This is the foot of a flat motor that turns a robot's vertical lift screw. Datum: the joint with the motor housing above; "in" means up into the motor, "out" means down.

The housing offers a Ø40 seat 3.5 mm deep. Three sleeved motor leads cross the seat's inner end and come within 2.85 mm of the joint. A Ø21 × 5 bearing ring with a 0.2 mm shim sits from 4 mm in to 1.2 mm out, and must run in line with its twin in the housing. Round it the end winding, Ø23.7 to Ø36.3, comes within 1.15 mm of the joint.

On the out side sits a resolver: Ø30 body, Ø39.5 flange with three M2 slots on Ø34, its flange seat 4.8 mm out. It reaches 2.1 mm in from that seat and projects 2.9 mm past it. All this stands on the arm's frame, over a Ø40 well 6.2 mm deep, with four M3 screws on Ø46. Notches in the well's rim take the resolver's leads and the heads of two M2 screws, for which the housing has threads on Ø45.

Downward thrust is 190 N, plus 80 N of preload. The motor must hold together on the bench. The next motor leaves 42 mm of width. We build 400 yearly.

One piece has to align a bearing, seat a resolver and carry the motor, so I turn it from 6061-T6 and mill it to 42 mm square.

Its upper spigot is 0.06 mm over the 40 mm seat. The press fit brings the two bearings into line, and two M2 screws keep the motor together before it is mounted. A groove in the spigot makes room for the end winding and leaves a 1.2 mm wall round the bearing.

The bearing rests on a lip 1.3 mm thick, which sees 270 N / (π × 21 × 1.3), about 3 MPa.

The flange is 2 mm thick, with four clearance holes for the M3 screws. Below it a Ø39.97 foot, 2.8 mm high, centres the motor in the frame's well. The foot's end is also the resolver's seat, with three M2 threads. The resolver then reaches 5.7 mm down and clears the well's floor by 0.5 mm.

CAD program (CadQuery, mm):

```python
"""Lift end cap, drawn upside down: the joint with the housing lies at z = 15, and z rises outward."""

import cadquery as cq

SLIP = 0.03  # off a pilot that slides into an H7 bore
TURNED_PRESS = 0.06  # an aluminium spigot in a turned seat, u7 in H8
SHIM = 0.2  # picked from 0.1 to 0.5: it preloads the motor's two bearings
LEAD_IN = 0.3  # chamfer on bores, spigots and shaft ends
CLEAR = {2: 2.4, 3: 3.4}

DRIVE_D = 51.5
DRIVE_PCD = 46
MOTOR_W, MOTOR_FLOOR, MOTOR_H, END_CAP_END, SPIGOT_D, SPIGOT_Z = 42, 1, 15, 17, 40, 12.2
WINDING_ROOM = 36.4
SHOULDER_END = 11
ROTOR_BOSS_D = 23.4
RESOLVER_D = 30
RESOLVER_SEAT = 2.1
RESOLVER_PCD = 34
END_CAP_PCD = 45

# angular contact pair 71801, face to face, shimmed to 80 N; it also bears the ball screw's thrust
bearing_d, bearing_h, lip, resolver_z = 21, 5, 18, 17.7

# The spigot is a press fit in the housing, so that both bearing seats run in line.
floor, seat = SHOULDER_END + bearing_h + SHIM, resolver_z + RESOLVER_SEAT
lip_end = max(floor + 1, resolver_z - 0.2)
boss_r, spigot_r = ROTOR_BOSS_D / 2, (SPIGOT_D + TURNED_PRESS) / 2
flange_r, pilot_r = DRIVE_D / 2, (SPIGOT_D - SLIP) / 2
bearing_r, lip_r, resolver_r = bearing_d / 2, lip / 2, RESOLVER_D / 2

# (radius, z) along the outside, then back down the inside
outside = [
    (boss_r - LEAD_IN, SHOULDER_END),
    (boss_r, SHOULDER_END + LEAD_IN),
    (boss_r, SPIGOT_Z),
    (spigot_r - LEAD_IN, SPIGOT_Z),
    (spigot_r, SPIGOT_Z + LEAD_IN),
    (spigot_r, MOTOR_H),
    (flange_r - LEAD_IN, MOTOR_H),
    (flange_r, MOTOR_H + LEAD_IN),
    (flange_r, END_CAP_END - LEAD_IN),
    (flange_r - LEAD_IN, END_CAP_END),
    (pilot_r, END_CAP_END),
    (pilot_r, seat - LEAD_IN),
    (pilot_r - LEAD_IN, seat),
]
inside = [
    (resolver_r + LEAD_IN, seat),
    (resolver_r, seat - LEAD_IN),
    (resolver_r, lip_end),
    (lip_r + LEAD_IN, lip_end),
    (lip_r, lip_end - LEAD_IN),
    (lip_r, floor + LEAD_IN),
    (lip_r + LEAD_IN, floor),
    (bearing_r, floor),
    (bearing_r, SHOULDER_END + LEAD_IN),
    (bearing_r + LEAD_IN, SHOULDER_END),
]

part = (
    cq.Workplane("XZ")
    .polyline(outside + inside)
    .close()
    .revolve(360, (0, 0, 0), (0, 1, 0))
    .intersect(cq.Workplane("XY").box(MOTOR_W, MOTOR_W, 4 * END_CAP_END))
)

# room for the winding
groove = (
    cq.Workplane("XY", origin=(0, 0, SPIGOT_Z))
    .circle(WINDING_ROOM / 2)
    .circle(ROTOR_BOSS_D / 2)
    .extrude(MOTOR_H - MOTOR_FLOOR - SPIGOT_Z, both=True)
)

end_cap_holes = (
    cq.Workplane("XY", origin=(0, 0, END_CAP_END))
    .polarArray(DRIVE_PCD / 2, 45, 360, 4)
    .circle(CLEAR[3] / 2)
    .extrude(MOTOR_H - END_CAP_END)
)
end_cap_screw_holes = (
    cq.Workplane("XY", origin=(0, 0, END_CAP_END))
    .polarArray(END_CAP_PCD / 2, 32.5, 360, 2)
    .circle(CLEAR[2] / 2)
    .extrude(MOTOR_H - END_CAP_END)
)

# a thread stands at its major diameter
resolver_taps = (
    cq.Workplane("XY", origin=(0, 0, seat))
    .polarArray(RESOLVER_PCD / 2, 0, 360, 3)
    .circle(2 / 2)
    .extrude(-(seat - MOTOR_H + MOTOR_FLOOR))
)

result = part.cut(groove).cut(end_cap_holes).cut(end_cap_screw_holes).cut(resolver_taps)
```
